Hanging in 170 °C glue, this barrel is the cylinder of a piston pump that works at up to 40 bar and has to draw the tank nearly empty; 200 are made a year. Measured down from the underside of the head that it screws into, which has an M24 × 1.5 thread 13 mm deep with the glue's outlet above it: the tank's floor is at 180 mm, and a bronze piston, 16.46 mm in diameter with a 15 mm land, moves its lower end between 60 and 110 mm. A loose 10 mm steel ball is the inlet valve and must be kept in by a 3 × 28 mm pin, and no neighbour comes closer than 25 mm to the axis.

A bronze piston wants a harder partner, so the barrel is turned from 42CrMo4 bar. The bore is 16.5 mm. Bronze grows more than steel, by about 0.015 mm on this diameter at 170 °C, which leaves some 0.025 of the 0.04 mm play.

From its shoulder the barrel is 175 mm long, so the inlet stands 5 mm above the floor. The ball sits on the edge of a 7 mm hole, and a cone guides it there. The pin crosses 25 mm above the lower end and lets the ball lift 2.9 mm. It is pressed into holes of 2.98 mm, so that it seals both walls.

The outside is 28.6 mm, which gives a 6 mm wall and enough length for the pin to grip. The thinnest place is the relief under the thread, with 2.55 mm: 40 bar makes 13 MPa there. Two chuckings do the turning, and the pin's holes are drilled and reamed in a jig.

CAD program (FreeCAD, mm):

```python
"""Pump barrel, upright, its lower end at z = 0; its shoulder meets the underside of the head at z = 175."""

import FreeCAD as App
import Part
from FreeCAD import Vector

TANK_TOP = 275
BARREL_Z = 100
BARREL_BORE = 16.5
BALL_PIN_Z = 25
BALL_PIN_HOLE = 2.98
X = Vector(1, 0, 0)


def turned(*profile):
    """Revolves a closed profile of (diameter, z) about z."""
    points = [Vector(d / 2, 0, z) for d, z in profile]
    half = Part.Face(Part.makePolygon(points + points[:1]))
    return half.revolve(Vector(0, 0, 0), Vector(0, 0, 1), 360)


shoulder = TANK_TOP - BARREL_Z
barrel = turned((7, 0), (26.6, 0), (28.575, 1), (28.575, shoulder), (21.6, shoulder), (21.6, shoulder + 3), (24, shoulder + 3), (24, shoulder + 11),
                (22, shoulder + 12), (BARREL_BORE + 1, shoulder + 12), (BARREL_BORE, shoulder + 11.5), (BARREL_BORE, 55), (16, 55), (16, 14.7), (7, 12))
barrel = barrel.cut(Part.makeCylinder(BALL_PIN_HOLE / 2, 30, Vector(-15, 0, BALL_PIN_Z), X))  # a solid pin keeps the inlet ball; pressed in, it seals both walls

result = barrel
Part.show(result)
```
